A 100 W servomotor in a robot's forearm drives the wrist by a toothed belt, 145 mm away. We need the piece that mounts the motor and lets the fitter set the belt's tension.

Datum is the motor's axis. The motor has a 40 mm square flange, a Ø30 pilot and four M4 clearance holes on Ø46 at 45°. It reaches through a window 48 high in the forearm's wall; its screws go in from the motor's side.

The wall's outer face has four M4 threads: 18 mm toward the wrist and 2 mm away from it, each at 30 above and below the axis. This face is the floor of a pocket. Away from the wrist the pocket ends in a half round of radius 37.5, centred 6 mm to the wrist side of the axis. Toward the wrist it stays at least 73 wide. The belt pulley starts 12.5 above the floor.

Allow 2 mm of adjustment each way. Belt pull is about 100 N. Yearly need: 300.

The motor is smaller than its window, so something must bridge the 48 mm and still slide. A flat plate does both jobs. It lies on the pocket's floor, with the motor behind it and the pulley in front.

I take 4 mm S235, laser-cut and zinc-plated. An M4 thread gets nearly six turns in it, so the motor is screwed straight into the plate. Two screws at opposite corners carry 100 N of belt pull easily. The Ø30.2 hole centres the motor's pilot. At 4 mm the plate stays 8.5 mm below the pulley.

Four slots, 4.5 wide and lengthened by 4 mm, point along the belt and give ±2 mm. The fitter loosens four screws, pulls the motor back and tightens them.

The outline follows the screws and the motor's corners. It is 69 mm high at the slots, and even at the end of its slide it clears the pocket's round end.

The part in build123d (millimetres):

```python
"""J5 motor plate."""

import math
from typing import NamedTuple
from build123d import *

FOREARM = 620
LEAD_IN = 0.5
SEAL_LEAD, SEAL_ANGLE = 2.5, 20  # the cone that takes in an O-ring: its mouth is 0.8 wider than the ring
PITCH = {3: 0.5, 4: 0.7, 5: 0.8, 6: 1, 8: 1.25, 10: 1.5, 12: 1.5, 16: 2, 20: 1.5, 32: 1.5}  # M12, M20 and M32 are gland threads
CORE_DRILL = {3: 2.5, 4: 3.3, 5: 4.2, 6: 5, 8: 6.8, 10: 8.5, 12: 10.5, 32: 30.5}
CLEARANCE = {3: 3.4, 4: 4.5, 5: 5.5, 6: 6.6, 8: 9, 10: 11, 16: 18}
CLINCH = {3: (4.2, 6.3, 1.5), 4: (5.4, 7.9, 2)}  # self-clinching nuts: shank, body, height
WAYS = {"+X": (1, 0, 0), "-X": (-1, 0, 0), "+Y": (0, 1, 0), "-Y": (0, -1, 0), "+Z": (0, 0, 1), "-Z": (0, 0, -1)}


def facing(at, way):
    """The plane through a point that looks one way."""
    normal = Vector(WAYS.get(way, way))
    return Plane(at, x_dir=(0, 1, 0) if abs(normal.X) > 0.9 else (1, 0, 0), z_dir=normal)


def spots(at, way, points):
    return [facing(at, way).from_local_coords(p) for p in points]


def polar(radius, angle):
    return radius * math.cos(math.radians(angle)), radius * math.sin(math.radians(angle))


def ring(at, way, circle, count, start=None):
    """Points on a bolt circle, half a pitch off the plane's x unless a start is given."""
    return spots(at, way, [polar(circle / 2, (180 / count if start is None else start) + 360 * k / count) for k in range(count)])


def corners(u, v):
    return [(-u, -v), (u, -v), (u, v), (-u, v)]


class Holes(NamedTuple):
    """Like holes by their mouths, and the side that they open to.
    kind: "drill", "ream" and "nut" (tapped) go through, "tap" and "dowel" are blind, "sink" is flat-bottomed, "seat" is an H7 bore with a lead-in,
    and "seal" is a seat that an O-ring enters."""

    at: list
    way: object
    d: float
    depth: float
    kind: str = "drill"

    def places(self, lift=0):
        return [facing(p, self.way).location * Pos(0, 0, lift) for p in self.at]

    def above(self, grip):
        """The clearance holes in the piece that these threads hold."""
        return Holes([p.position for p in self.places(grip)], self.way, CLEARANCE[self.d], grip)

    def clinched(self):
        """The holes in a sheet whose threads are self-clinching nuts."""
        return Holes(self.at, self.way, CLINCH[self.d][0], self.depth)

    def behind(self):
        """Places on the far face, looking away from it."""
        return [place * Rot(180, 0, 0) for place in self.places(-self.depth)]

    def sunk(self, d, depth):
        return Holes(self.at, self.way, d, depth, "sink")

    def drilled(self):
        """Depth of the drill's full diameter."""
        return self.depth + (3 * PITCH[self.d] if self.kind == "tap" else 1 if self.kind == "dowel" else 0)

    def threads(self):
        return [{"male": False, "d": self.d, "pitch": PITCH[self.d], "from": a.position, "to": b.position} for a, b in zip(self.places(), self.places(-self.depth))]


def bore(at, way, d, depth, kind="seat"):
    return Holes([Vector(at)], way, d, depth, kind)


def turned(profile, at=Plane.XY):
    """A solid of revolution about the plane's z, from (radius, height) corners."""
    return at * Solid.revolve(Face(Wire.make_polygon([(r, 0, z) for r, z in profile])), 360, Axis.Z)


def block(x, y, z):
    return Solid.make_box(abs(x[1] - x[0]), abs(y[1] - y[0]), abs(z[1] - z[0]), Plane((min(x), min(y), min(z))))


def holes(*patterns):
    """Cuts hole patterns out of the part that is being built."""
    tools = []
    for h in patterns:
        r, air = h.d / 2, 0.01 if h.kind in ("drill", "nut", "ream") else 0
        if h.kind == "seat":
            wall = [(r + LEAD_IN, 0), (r, -LEAD_IN), (r, -h.depth), (0, -h.depth)]
        elif h.kind == "seal":
            wall = [(r + SEAL_LEAD * math.tan(math.radians(SEAL_ANGLE)), 0), (r, -SEAL_LEAD), (r, -h.depth), (0, -h.depth)]
        elif h.kind in ("tap", "dowel"):
            core = CORE_DRILL[h.d] / 2 if h.kind == "tap" else r - 0.1
            wall = [(r, 0), (r, -h.depth), (core, -h.depth), (core, -h.drilled()), (0, -h.drilled() - core * math.tan(math.radians(31)))]
        else:
            wall = [(r, air), (r, -h.depth - air), (0, -h.depth - air)]
        tool = turned([(0, air), *wall])
        tools += [place * tool for place in h.places()]
    add(tools, mode=Mode.SUBTRACT)


def belted(circles):
    """The face that a band round circles (u, v, radius) encloses; they are listed anticlockwise."""
    runs = []
    for (u0, v0, r0), (u1, v1, r1) in zip(circles, circles[1:] + circles[:1]):
        side = math.degrees(math.atan2(v1 - v0, u1 - u0) - math.acos((r0 - r1) / math.hypot(u1 - u0, v1 - v0)))
        runs.append((Vector(u0, v0) + polar(r0, side), Vector(u1, v1) + polar(r1, side)))
    edges = []
    for (a, b), (c, _) in zip(runs, runs[1:] + runs[:1]):
        edges += [Edge.make_line(a, b), Edge.make_tangent_arc(b, b - a, c)]
    return Face(Wire(edges))


class Key(NamedTuple):
    """Parallel key DIN 6885 A, and how far it lies in the shaft and its keyway rises in the hub."""

    size: float
    length: float
    sunk: float
    rise: float

    def place(self, d, z):
        return Pos(d / 2 - self.sunk, 0, z)

    def way(self, d, low, high):
        return block((0, d / 2 + self.rise), (-self.size / 2, self.size / 2), (low, high))


WRIST_KEY = Key(3, 10, 1.8, 1.4)


class Plug(NamedTuple):
    """A motor's plugs, and how far their sockets stand out."""

    square: float
    height: float
    socket: float


LOW_PLUG = Plug(12, 5, 3)


class Motor(NamedTuple):
    """AC servomotor. Its mounting face lies at z = 0 and its shaft points to +z."""

    square: float
    diagonal: float
    pilot: float
    circle: float
    screw: int
    flange: float
    stator: float
    brake: float
    encoder: float
    shaft: float
    reach: float
    key: Key
    plug: Plug | None  # none on a motor with flying leads

    def outlet(self, which):
        """Face of the socket or lead outlet for power and brake (0) or for the encoder (1). An encoder's lead leaves along the motor."""
        if which == 0:
            return facing((0, self.square / 2 + (self.plug.socket if self.plug else 3), 0.2 * self.square - self.stator), "+Y")
        if not self.plug:
            return facing((0, self.square / 2 + 3.5, -self.stator - self.brake), "+Z")
        return facing((0, 0.36 * self.square + self.plug.socket, -self.stator - self.brake - self.encoder / 2), "+Y")


MOTOR_100 = Motor(40, 53, 30, 46, 4, 5, 52, 28, 20, 8, 25, WRIST_KEY, LOW_PLUG)
PLATE_THICK = 4
J5_CENTRES = 145
POCKET_FLOOR = 40
J5_MOTOR_Y = -FOREARM + J5_CENTRES
J5_PLATE_TAPS = Holes(spots((POCKET_FLOOR, J5_MOTOR_Y - 8, 0), "+X", corners(10, 30)), "+X", 4, 9, "tap")
PLATE_PILOT = bore((0, 0, 0), "-Z", MOTOR_100.pilot + 0.2, PLATE_THICK, "drill")
PLATE_TAPS = Holes(ring((0, 0, 0), "-Z", MOTOR_100.circle, 2, 45), "-Z", MOTOR_100.screw, PLATE_THICK, "nut")
J5_MOTOR = facing((POCKET_FLOOR, J5_MOTOR_Y, 0), "+X").location
circles = [(16, -16, 6), (16, 16, 6), (4, 29, 5.5), (-21, 29, 5.5), (-21, -29, 5.5), (4, -29, 5.5)]
mount = J5_MOTOR
screws = J5_PLATE_TAPS
slide = 0

with BuildPart() as part:
    extrude(belted(circles), PLATE_THICK)
    with BuildSketch():
        with Locations(*[tuple((mount.inverse() * Pos(p)).position)[:2] for p in screws.at]):
            SlotCenterToCenter(4, CLEARANCE[4], rotation=slide)
    extrude(amount=PLATE_THICK, mode=Mode.SUBTRACT)
    holes(PLATE_PILOT, PLATE_TAPS)

result = part.part
```
